Under the tracker's telescope, a front and a rear plastic cover meet edge to edge, and rain must not get through. Please design the seal for that joint. The edges are 2.5 mm thick and stand 1 mm apart. Both covers fall away from the joint at 4°, so it lies on a ridge. The covers are 78 mm wide, between uprights 82 mm apart; foam of the covers' own thickness fills the 2 mm at each side, and its ends need holding as well. The telescope swings past 2.5 mm above the ridge and must never touch. In assembly one cover is fitted first, and the other is then slid up to it along its slope, with no access from below. The head is rated IP54 and works from 0 to 40 °C. One per tracker, 500 a year.

The second cover arrives sliding, with nobody able to reach beneath it, so the seal has to take its edge by itself. An H section lying on its side can do that, with its lips bevelled. It is bonded on the first cover, and its other slot stands open for the second. Both slots follow the 4° slope, so the edge comes in line with its slot.

Between square lips the edge doesn't go in by itself: the mouth is then 0.4 mm lower than the edge, which butts against each lip by 0.2 mm and can fold the lower one under, where nobody can reach it. So each lip has a bevel inside its tip, 0.5 mm high and 1 mm long, which opens the mouth to 3.1 mm and gives the edge 0.3 mm of room above and below.

Each slot is 3.5 mm deep and, behind its bevels, 2.1 mm high. The 2.5 mm edge stretches it there by 0.4 mm, which keeps both lips pressed on. The web is 1 mm thick and fills the gap.

The upper lip stands 0.8 mm over the ridge while the slots are empty. The edges lift it by 0.2 mm, to 1 mm, which leaves 1.5 mm to the telescope.

The section is the same all along, so it is extruded in EPDM, which stands rain and sun, and cut to 82.4 mm. That is 0.4 mm more than the space between the uprights, so the ends press on them and cover the foam.

The model, in CadQuery:

```python
"""Saddle seal."""

import math
import cadquery as cq

SQUEEZE = 0.2  # of each lip on a cover, and of each end on its upright
LIP_BEVEL = (1, 0.5)  # inside each lip's tip, to lead a cover's edge in: long, high
WALL = 2.5
GAP = 41
RIDGE_FALL = 4
SADDLE_GAP = 1


def mirrored(half):
    """The points of a whole outline from those of its right half."""
    return half + [(-y, z) for y, z in half[::-1]]


def lean(height, angle):
    return height * math.tan(math.radians(angle))


def saddle_seal_section():
    """An H on the ridge, whose slots take the two covers' edges and the ends of their foam; from the point where the covers' tops would meet. The model's Y points up, and its Z along the joint."""
    web, wing, lip, bite, (long, high) = SADDLE_GAP / 2, 4, 0.8, SQUEEZE, LIP_BEVEL
    half = [(wing, lip), (wing, high - bite), (wing - long, -bite), (web, -bite),
            (web, bite - WALL), (wing - long, bite - WALL), (wing, bite - WALL - high), (wing, -WALL - lip)]
    half = [(y, z - lean(y, RIDGE_FALL)) for y, z in half]
    return [(0, lip), *half, (0, -WALL - lip), *mirrored(half)[len(half):]]


seal = cq.Workplane("XY").polyline(saddle_seal_section()).close().extrude(GAP + SQUEEZE, both=True)

result = seal
```
